- Holds the upper ends of twelve fibre cassettes on a sliding drawer.
- Datum: x from the middle, y rearward from the cassettes' mounting face, z from the enclosure's underside.
- Upper push pins: 6 mm holes at z = 160.6, pitch 35.3, true to the lower row at z = 59. Cassette flanges reach 6 mm past the pins.
- Drawer: floor top at z = 13. Upright side laps have outer faces at x = ±212, from z = 17 to 66 and back to y = 22.
- Fixed housing: roof underside at z = 171.2; side lips at x = ±218.5, above z = 165.2. Rails and wall feet stand beside the drawer from x = ±214.2, up to z = 26.
- Load: its share of 40 N of cassettes and cords, level or tilted 41 degrees, and push-pin forces by hand.
- Cassette bodies pass between the two rows.
- 4,000 a year, indoor.

The upper bar and both posts are one piece of 1.5 mm DC01, so the twelve holes and the posts come from one blank. It is laser cut, bent, spot welded to the drawer and powder coated with it.

The bar starts 7 mm below the hole centres, which keeps 4 mm of steel under each hole and the window high. A 16 mm top flange stiffens it against the push pins. Its top is at z = 169.5, 1.7 mm under the roof.

Each post lies flat against the drawer's side lap and has a foot 28 mm long on the floor. Two faces square to each other take the welds and hold the post upright.

The posts' rear edges turn outward to x = 217.5 for stiffness. These returns start at z = 27, above the rails and wall feet. Above z = 163.2 they are cut back 1.5 mm, to pass the housing's lips with 2.5 mm.

CAD program (FreeCAD, mm):

```python
"""Cassette frame. The upper cassette bar and its two posts."""

import math

import FreeCAD as App
import Part
from FreeCAD import Vector

T, R = 1.5, 1.5  # thickness, inside radius of a bend
BEND = R + T
RELIEF = BEND + 0.5  # where a flange stops short of another bend
HEIGHT = 172.7
LIP_H = 7.5
RAIL_X = 214.2
SIDE_PLAY = 0.7
DRAWER_X = RAIL_X - SIDE_PLAY
PLATE_Z = 13
BAYS, PITCH = 12, 35.3
BAY_X = [(i - (BAYS - 1) / 2) * PITCH for i in range(BAYS)]
BAY_Z, BAY_SPAN, BAY_D, BAY_RIM = 59, 101.6, 6, 7  # for the cassettes' push pins
WINDOW_Z = BAY_Z + BAY_RIM, BAY_Z + BAY_SPAN - BAY_RIM
FRAME_Z, FLANGE = 169.5, 16
POST_X, POST_L, POST_SET, POST_Z, POST_TAB = 217.5, 25, 4.5, 27, 18
CLIP_W, CLIP_Z = 1.5, HEIGHT - LIP_H - 2  # the return's top corner is cut back to pass the cover's lip
LAP_Z, SOLE_L, SOLE_Z = 17, 28, 22  # where the posts are welded on


def bent(start, corner, end, extrusion):
    """Sheet along a middle line, bent at its corner."""
    leg1, leg2 = start - corner, end - corner
    u, v = Vector(leg1).normalize(), Vector(leg2).normalize()

    def at(i, j):
        """The point i along the first leg and j along the second."""
        return corner + u * i + v * j

    half = T / 2
    c = R + half  # the bend's centre, from the corner along each leg
    inner, outer = c - R / math.sqrt(2), c - BEND / math.sqrt(2)
    outline = [
        Part.LineSegment(at(leg1.Length, half), at(c, half)),
        Part.Arc(at(c, half), at(inner, inner), at(half, c)),
        Part.LineSegment(at(half, c), at(half, leg2.Length)),
        Part.LineSegment(at(half, leg2.Length), at(-half, leg2.Length)),
        Part.LineSegment(at(-half, leg2.Length), at(-half, c)),
        Part.Arc(at(-half, c), at(outer, outer), at(c, -half)),
        Part.LineSegment(at(c, -half), at(leg1.Length, -half)),
        Part.LineSegment(at(leg1.Length, -half), at(leg1.Length, half)),
    ]
    return Part.Face(Part.Wire([edge.toShape() for edge in outline])).extrude(extrusion)


x, y, z, high = DRAWER_X - T / 2, T / 2, FRAME_Z - T / 2, FRAME_Z - RELIEF
left = RELIEF - DRAWER_X
frame = bent(
    Vector(left, y, WINDOW_Z[1]), Vector(left, y, z), Vector(left, FLANGE, z), Vector(-2 * left, 0, 0)
)
side = bent(
    Vector(0, y, WINDOW_Z[1]),
    Vector(x, y, WINDOW_Z[1]),
    Vector(x, POST_L - BEND, WINDOW_Z[1]),
    Vector(0, 0, high - WINDOW_Z[1]),
)
post = Part.makeBox(T, POST_L - BEND - POST_SET, high - LAP_Z, Vector(DRAWER_X - T, POST_SET, LAP_Z))
# Its foot lies on the drawer's floor
foot = bent(
    Vector(x, POST_SET, SOLE_Z),
    Vector(x, POST_SET, PLATE_Z + T / 2),
    Vector(DRAWER_X - FLANGE, POST_SET, PLATE_Z + T / 2),
    Vector(0, SOLE_L, 0),
)
# The post's return stands up behind the top flange
post_return = bent(
    Vector(x, POST_TAB, POST_Z),
    Vector(x, POST_L - T / 2, POST_Z),
    Vector(POST_X, POST_L - T / 2, POST_Z),
    Vector(0, 0, FRAME_Z - POST_Z),
)
post_return = post_return.cut(
    Part.makeBox(CLIP_W, T, FRAME_Z - CLIP_Z, Vector(POST_X - CLIP_W, POST_L - T, CLIP_Z))
)
side = side.multiFuse([post, foot, post_return])
frame = frame.multiFuse([side, side.mirror(Vector(0, 0, 0), Vector(1, 0, 0))]).removeSplitter()
frame = frame.cut(
    [
        Part.makeCylinder(BAY_D / 2, T, Vector(bay_x, 0, BAY_Z + BAY_SPAN), Vector(0, 1, 0))
        for bay_x in BAY_X
    ]
)

result = frame
Part.show(result)
```
